A robot's lifting shaft runs through two nuts, one low in a cast frame and one above it. This part holds the upper nut, and helps to stiffen the open frame. Positions are from the shaft's axis; z 0 is the top of the frame's posts.
- Posts: M6 threads at (−33, ±42) and (50.5, 0), placed within 0.3 mm.
- Nut bearing: body 48 mm; flange 64 × 6 below, seated upward at z 7; six M4 on a 56 circle from 30°, screwed from below.
- Both nuts must line up on the shaft itself at assembly.
- Room: a 20 mm hub at x −54.3; a cover of 48 mm inner radius round x 12, and 52 mm half width at x −40; another plate from z 17.5 where x is under −31, 74 mm wide about y 0 with 10 mm corners.
- Loads: 390 N along the shaft, 670 N sideways at each post.
- 800 a year.

Cast posts can't put the upper nut exactly over the lower one, so the plate must be able to float. Its three holes are 7 mm for M6 screws, which gives 0.5 mm each way. The shaft goes in first and finds the line; then the screws are tightened, and friction holds the place.

I mill it from 15 mm 6061 and anodise it. A recess 66 mm wide and 7 deep takes the flange from below and leaves it 1 mm inside the underside. The remaining 8 mm guides the bearing in a 48 H7 bore and gives the M4 threads two diameters of length. Six of them share 390 N, so 65 N each.

The outline is wide at the two rear posts and narrows to 36 mm at the front one. That follows the cover. Rounded 4 mm like the other four, the two front corners would reach 47.8 mm from x 12 and leave 0.2 mm, less than the 0.5 mm that the plate may float. So I round them 10 mm; they reach 46.8 mm, and 0.7 mm is left at full float. The rear edge at x −40 stays 4 mm from the hub.

The model, in CadQuery:

```python
"""Nut plate."""

import math
import cadquery as cq


def polar(radius, angle, centre=(0, 0)):
    return centre[0] + radius * math.cos(math.radians(angle)), centre[1] + radius * math.sin(math.radians(angle))


def ring(radius, count, start=0, centre=(0, 0)):
    return [polar(radius, start + 360 * k / count, centre) for k in range(count)]


def both_sides(*points):
    return [(x, side * y) for x, y in points for side in (-1, 1)]


LEAD_IN = 0.5
POST_SCREW = 6  # with two other plates, this one closes the open frame against twist: each screw grips with 1350 N, and hard moves shear it with 670 at most
NUT_BODY_D = 48
NUT_FLANGE_D = 64
SCREW_SEAT = 7
NUT_HOLES = ring(28, 6, 30)
NUT_PLATE, NUT_RECESS_D, NUT_PLATE_HOLES = 15, NUT_FLANGE_D + 2, [*both_sides((-33, 42)), (50.5, 0)]
NUT_PLATE_HOLE = POST_SCREW + 1  # the plate floats until the lifting shaft has brought its nut in line with the other

NUT_PLATE_CORNERS = [(-40, -48.5), (-15, -48), (57, -18), (57, 18), (-15, 48), (-40, 48.5)]


def nut_plate_outline():
    return (
        cq.Sketch()
        .polygon([*NUT_PLATE_CORNERS, NUT_PLATE_CORNERS[0]])
        .vertices("not >X")
        .fillet(4)
        .reset()
        .vertices(">X")
        .fillet(10)  # the front corners clear the cover wherever the plate floats
        .reset()
    )


nut_space = (
    cq.Workplane("XZ")
    .polyline([(0, 0), (NUT_RECESS_D / 2, 0), (NUT_RECESS_D / 2, SCREW_SEAT), (NUT_BODY_D / 2 + LEAD_IN, SCREW_SEAT),
               (NUT_BODY_D / 2, SCREW_SEAT + LEAD_IN), (NUT_BODY_D / 2, NUT_PLATE), (0, NUT_PLATE)])
    .close()
    .revolve(360, (0, 0, 0), (0, 1, 0))
)

plate = (
    cq.Workplane("XY")
    .placeSketch(nut_plate_outline())
    .extrude(NUT_PLATE)
    .cut(nut_space)
)
for places, d in ((NUT_PLATE_HOLES, NUT_PLATE_HOLE), (NUT_HOLES, 4)):
    plate = plate.faces(">Z").workplane(origin=(0, 0, 0)).pushPoints(places).hole(d)

result = plate
```
